Needed: the back shell of a round camera head that tilts on a fixed neck, 50,000 a year. Datum is the head's centre, on the ear-to-ear tilt axis; the seam is the upright plane through it.

- Front shell: oval seam 78.4 wide, 82 high, with a 1.5 mm lip set in 1.1 mm. Its 4.1 mm screw bosses end 9 mm ahead of the seam, at ±25.5 across and 19 down. Its crown tab has an eye 6.4 mm wide, 1.15 to 3.45 mm behind the seam, top face 36.9 up.
- Neck: 9 mm post; the head tilts 10° down and 50° up.
- Visor stems in both ears: 7 mm neck, 9.3 mm journal from 37.2 outward, with two keys; 75° travel. The right neck carries a 7 x 1.5 mm O-ring, to be squeezed by 13% in its bore so that the visor stays where it is put.
- Motor carrier: 2 mm screws at (19, 22), (15, -22.5) and (-15, -2), across and up; seat 15 behind the seam. It carries the 105 g head and 30 mN m.
- Speaker: 28 mm, facing back.

The shell must hold the tilt drive, let the neck swing through, and close with few screws. It is injection moulded in ABS, 2 mm thick, drawn backward.

The neck slot is 11.6 mm wide at the seam and ends 19.4 mm below the axis. At 50° up, the post's edge reaches 21.4 mm below it at the inner skin, so about 1.7 mm stays free after the slot's draft.

Two tubes run 10 mm past the seam and slip 1 mm over the front's bosses, which locates the halves. At the crown a barb 6 mm wide with 0.6 mm of bite drops into the tab's eye, so no screw is needed there. One slide, drawn out through the neck slot, forms the barb's back.

The ears are half bores of 9.6 mm, with sectors that stop the visor's keys. Three bosses take the motor carrier. The speaker sits in a ring rib tilted 23° to follow the skin, behind 51 holes of 1.1 mm.

CAD program (build123d, mm):

```python
"""Head rear."""

import functools
import math
from build123d import *

SIDES = (1, -1)  # right, left
DRAFT = 1.0
BOSS_DRAFT, WELL_DRAFT, RIB_DRAFT, LEAST_DRAFT = 0.9, 0.7, 0.7, 0.6
PLAY, RUNNING_PLAY, LEAD_IN = 0.1, 0.15, 0.3  # play is on each side
PILOT_D, PILOT_DEPTH, CLEARANCE_D = 1.6, 5.4, 2.4
BOSS_D = 4.1
WELL_D, WELL_BOSS_D, WELL_FLOOR = 4.6, 7.0, 1.4
SPIGOT, SPIGOT_SEAT_D = 1.0, 4.3  # each boss nests in the foot of its well and locates the halves
EAR_NECK_D, EAR_BORE_D = 7.0, 9.6
VISOR_RANGE = (0, 75)
HEAD_HALF_WIDTH, HEAD_R, HEAD_WALL = 39.2, 41.0, 2.0
LIP_HEIGHT, LIP_INSET = 1.5, 1.1
CATCH_Z = 37.0
CATCH_Y = -3.4
BARB = (6.0, 1.7, 0.6)
HEAD_SCREW_X, HEAD_SCREW_Z, HEAD_JOINT_Y = 25.5, -19.0, 10.0
SLOT_WIDTH, SLOT_TOP, SLOT_CORNER, SLOT_FRONT = 11.6, -19.4, 3.5, 12.5
GRILLE_Z, GRILLE_HOLE_D, GRILLE_SQUASH = 16.0, 1.1, 0.92
GRILLE_RINGS = ((2.1, 3, 30), (4.7, 12, 0), (7.4, 12, 0), (9.4, 12, 15), (11.2, 12, 26))  # radius, holes, first angle
EAR_PAD_X = 34.2
EAR_LAND_X = 35.3
EAR_KEY_X = 37.4
KEY_WIDTH, KEY_REACH = 2.0, 5.8
SPEAKER_D, SPEAKER_SLOPE, SPEAKER_Y, SPEAKER_Z = 28.0, 23.0, -30.2, 15.7
SADDLE_Y = -15.0
SADDLE_SCREWS = ((19, 22), (15, -22.5), (-15, -2))
ON_BASE = (Align.CENTER, Align.CENTER, Align.MIN)
BODY_FRAME = (Vector(1, 0, 0), Vector(0, 0, 1), Vector(0, 1, 0))  # across, up, and the way that the halves part
LEG_FRAME = (Vector(0, 1, 0), Vector(0, 0, 1), Vector(1, 0, 0))


def tan(degrees):
    return math.tan(math.radians(degrees))


def polar(radius, degrees):
    return radius * math.cos(math.radians(degrees)), radius * math.sin(math.radians(degrees))


def both_sides(half):
    """The symmetric outline of which these corners are the right half."""
    return [*half, *((-x, z) for x, z in reversed(half))]


def counterclockwise(corners):
    area = sum(p[0] * q[1] - p[1] * q[0] for p, q in zip(corners, [*corners[1:], corners[0]]))
    return list(corners if area > 0 else reversed(corners))


def slab(outline, side, frame="body", draft=DRAFT, start=0.0, reach=30.0, corner=0.0):
    """A drafted prism on an outline in the parting plane, that runs out on that side."""
    across, up, way = BODY_FRAME if frame == "body" else LEG_FRAME
    plane = Plane(way * side * start, x_dir=across, z_dir=way * side)
    corners = counterclockwise([(u, v * plane.y_dir.dot(up)) for u, v in outline])
    with BuildPart() as prism:
        with BuildSketch(plane) as sketch:
            Polygon(*corners, align=None)
            if corner:
                fillet(sketch.vertices(), corner)
        extrude(amount=reach - start, taper=draft)
    return prism.part


def span(u0, u1, v0, v1):
    return [(u0, v0), (u1, v0), (u1, v1), (u0, v1)]


def turned(profile, arc=360, centre=(0, 0, 0), seam=(0, 0, 1)):
    """A profile of (x, radius) corners, turned about an axis along x."""
    with BuildPart() as body:
        with BuildSketch(Plane(centre, x_dir=(1, 0, 0), z_dir=Vector(1, 0, 0).cross(Vector(seam)))):
            with BuildLine():
                Polyline(*profile, close=True)
            make_face()
        revolve(axis=Axis(centre, (1, 0, 0)), revolution_arc=arc)
    return body.part


def seam_lead_in(plane, diameter, length):
    """Bevels both edges of a bore that the seam splits, along the plane's z; the seam lies along its x."""
    reach = diameter / 2 + LEAD_IN
    with BuildPart() as bevel:
        with BuildSketch(plane):
            Polygon((reach, 0), (0, 2 * reach), (-reach, 0), (0, -2 * reach), align=None)
            Rectangle(2 * reach, diameter / 2, mode=Mode.INTERSECT)
        extrude(amount=length)
    return bevel.part


def bosses(joints, length, mode=Mode.ADD):
    with Locations(*(Location(j) * Rot(180, 0, 0) for j in joints)):
        Cone(BOSS_D / 2, BOSS_D / 2 + length * tan(BOSS_DRAFT), length, align=ON_BASE, mode=mode)


def pilot_holes(joints, depth=PILOT_DEPTH, diameter=PILOT_D):
    """Drafted, and of the pilot's size halfway down the thread."""
    mouth = diameter / 2 + PILOT_DEPTH / 2 * tan(DRAFT)
    with Locations(*(Location(j) * Rot(180, 0, 0) for j in joints)):
        Cone(mouth, mouth - depth * tan(DRAFT), depth, align=ON_BASE, mode=Mode.SUBTRACT)


def well_bosses(joints, length, mode=Mode.ADD):
    with Locations(*(Location(j) * Pos(0, 0, -SPIGOT) for j in joints)):
        Cone(WELL_BOSS_D / 2, WELL_BOSS_D / 2 + length * tan(BOSS_DRAFT), length, align=ON_BASE, mode=mode)


def wells(joints, length):
    with Locations(*(Location(j) * Pos(0, 0, WELL_FLOOR) for j in joints)):
        Cone(WELL_D / 2, WELL_D / 2 + length * tan(WELL_DRAFT), length, align=ON_BASE, mode=Mode.SUBTRACT)
    with Locations(*(Location(j) * Pos(0, 0, -SPIGOT) for j in joints)):
        Cylinder(SPIGOT_SEAT_D / 2, SPIGOT, align=ON_BASE, mode=Mode.SUBTRACT)
        Cone(SPIGOT_SEAT_D / 2 + LEAD_IN, SPIGOT_SEAT_D / 2, LEAD_IN, align=ON_BASE, mode=Mode.SUBTRACT)
        Cylinder(CLEARANCE_D / 2, SPIGOT + WELL_FLOOR, align=ON_BASE, mode=Mode.SUBTRACT)


def joints_along_y(places, y, way=-1):
    return [Plane((x, y, z), x_dir=(1, 0, 0), z_dir=(0, way, 0)) for x, z in places]


HEAD_JOINTS = joints_along_y([(s * HEAD_SCREW_X, HEAD_SCREW_Z) for s in SIDES], HEAD_JOINT_Y - SPIGOT)
SADDLE_JOINTS = joints_along_y(SADDLE_SCREWS, SADDLE_Y, 1)


@functools.cache
def spheroid(half_width, radius, side):
    """A spheroid about x, flat at its poles; its seam lies away from that side."""
    with BuildPart() as body:
        with BuildSketch(Plane((0, 0, 0), x_dir=(1, 0, 0), z_dir=(0, 0, -side))):
            Ellipse(half_width, radius)
            Rectangle(2 * half_width - 0.1, 2 * radius, align=(Align.CENTER, Align.MIN), mode=Mode.INTERSECT)
        revolve(axis=Axis.X)
    return body.part


def ball(depth, side):
    """The head's outer form, less that depth."""
    return spheroid(HEAD_HALF_WIDTH - depth, HEAD_R - depth, side)


@functools.cache
def ear_bores():
    """The pivot bores of the visor, with the O-ring's shoulder and the sectors that end the keys' travel."""
    swing = (VISOR_RANGE[1] - VISOR_RANGE[0]) / 2
    flank, tip, land = KEY_WIDTH / 2 + 0.02, 2 * KEY_REACH, EAR_NECK_D / 2 + RUNNING_PLAY
    corners = [Vector(flank, 2).rotate(Axis.Z, -swing), Vector(flank, tip).rotate(Axis.Z, -swing)]
    with BuildPart() as bores:
        add(turned([(EAR_PAD_X - 0.5, 0), (EAR_PAD_X - 0.5, land), (EAR_LAND_X, land), (EAR_LAND_X, EAR_BORE_D / 2), (HEAD_HALF_WIDTH + 1, EAR_BORE_D / 2), (HEAD_HALF_WIDTH + 1, 0)]))
        add(seam_lead_in(Plane((EAR_LAND_X, 0, 0), x_dir=(0, 0, 1), z_dir=(1, 0, 0)), EAR_BORE_D, EAR_KEY_X - EAR_LAND_X))
        with BuildSketch(Plane.YZ.offset(EAR_KEY_X - 0.2)):
            with PolarLocations(0, 2):
                Polygon(*both_sides([(c.X, c.Y) for c in corners]), align=None)
            Circle(KEY_REACH + 0.25, mode=Mode.INTERSECT)
        extrude(amount=HEAD_HALF_WIDTH + 1.2 - EAR_KEY_X)
        mirror(about=Plane.YZ)
    return bores.part


@functools.cache
def neck_slot(side):
    """The way of the neck post through the front (1) or rear (-1) shell."""
    if side < 0:
        return slab(span(-SLOT_WIDTH / 2, SLOT_WIDTH / 2, -HEAD_R - 8, SLOT_TOP), -1, draft=LEAST_DRAFT, start=-1, reach=HEAD_R, corner=SLOT_CORNER)
    with BuildPart() as notch:
        with BuildSketch(Plane.XY.offset(-HEAD_R - 2)) as sketch:
            half = SLOT_WIDTH / 2
            Polygon(*both_sides([(half, -LIP_HEIGHT - 1), (half - SLOT_FRONT * tan(DRAFT), SLOT_FRONT)]), align=None)
            fillet(sketch.vertices().group_by(Axis.Y)[-1], SLOT_CORNER)
        extrude(amount=9)
    return notch.part


def ear_pads(side):
    return [slab(span(s * EAR_PAD_X, s * (HEAD_HALF_WIDTH + 1), -7.4, 7.4), side, draft=-RIB_DRAFT, reach=20) for s in SIDES]


SPEAKER_PLANE = Plane((0, SPEAKER_Y, SPEAKER_Z), x_dir=(1, 0, 0), z_dir=(0, *polar(1, -SPEAKER_SLOPE)))

squash = math.cos(math.radians(SPEAKER_SLOPE))
with BuildPart() as seat:  # ring rib of the speaker
    for y, grow in ((SPEAKER_Y + 9, 0), (-HEAD_R, 0.35)):
        with BuildSketch(Plane.XZ.offset(-y)), Locations((0, SPEAKER_Z)):
            Ellipse(SPEAKER_D / 2 + 1.3 + grow, SPEAKER_D / 2 * squash + 1.7 + grow)
    loft(ruled=True)
    split(bisect_by=SPEAKER_PLANE.offset(1), keep=Keep.BOTTOM)
    with BuildPart(mode=Mode.SUBTRACT):
        with BuildSketch(Plane.XZ), Locations((0, SPEAKER_Z)):
            Ellipse(SPEAKER_D / 2 + 0.2, SPEAKER_D / 2 * squash + 0.55)
        extrude(amount=HEAD_R)
        split(bisect_by=SPEAKER_PLANE)
    for y, grow in ((SPEAKER_Y + 9, 0.3), (-HEAD_R, 0)):
        with BuildSketch(Plane.XZ.offset(-y)), Locations((0, SPEAKER_Z)):
            Ellipse(SPEAKER_D / 2 - 1.4 + grow, (SPEAKER_D / 2 - 1.4) * squash + grow)
    loft(ruled=True, mode=Mode.SUBTRACT)
width, length, bite = BARB
with BuildPart() as fittings:
    with BuildSketch(Plane.YZ):  # barb of the crown's catch; its back leans too little to slip, and takes up the play
        Polygon((CATCH_Y, CATCH_Z), (CATCH_Y + bite * tan(18), CATCH_Z - bite), (CATCH_Y + 0.55, CATCH_Z - bite), (CATCH_Y + length, CATCH_Z + 0.2),
                (CATCH_Y + length, HEAD_R), (CATCH_Y, HEAD_R), align=None)
    extrude(amount=width / 2, both=True)
    add([seat.part, *ear_pads(-1)])
    well_bosses(HEAD_JOINTS, 42)
    bosses(SADDLE_JOINTS, 26)
    add(ball(HEAD_WALL / 2, -1), mode=Mode.INTERSECT)
with BuildPart() as shell:
    add(ball(0, -1))
    add(ball(HEAD_WALL, -1), mode=Mode.SUBTRACT)
    split(bisect_by=Plane.XZ)
    add(fittings.part)
    with BuildSketch(Plane.XZ):  # rebate for the front shell's lip
        Ellipse(HEAD_HALF_WIDTH - LIP_INSET + PLAY, HEAD_R - LIP_INSET + PLAY)
        Ellipse(HEAD_HALF_WIDTH - HEAD_WALL - 0.5, HEAD_R - HEAD_WALL - 0.5, mode=Mode.SUBTRACT)
        Rectangle(2 * HEAD_R, 15.2, mode=Mode.SUBTRACT)
    extrude(amount=LIP_HEIGHT + 0.2, mode=Mode.SUBTRACT)
    add([ear_bores(), neck_slot(-1)], mode=Mode.SUBTRACT)
    wells(HEAD_JOINTS, 42)
    for joint, depth in zip(SADDLE_JOINTS, (8, 9.5, 16)):
        pilot_holes([joint], depth)
    holes = [polar(r, first + k * 360 / count) for r, count, first in GRILLE_RINGS for k in range(count)]
    with BuildSketch(Plane.XZ.offset(HEAD_R)), Locations(*((x, GRILLE_Z + z * GRILLE_SQUASH) for x, z in holes)):
        Circle(GRILLE_HOLE_D / 2)
    extrude(amount=-14, mode=Mode.SUBTRACT)

result = shell.part
```
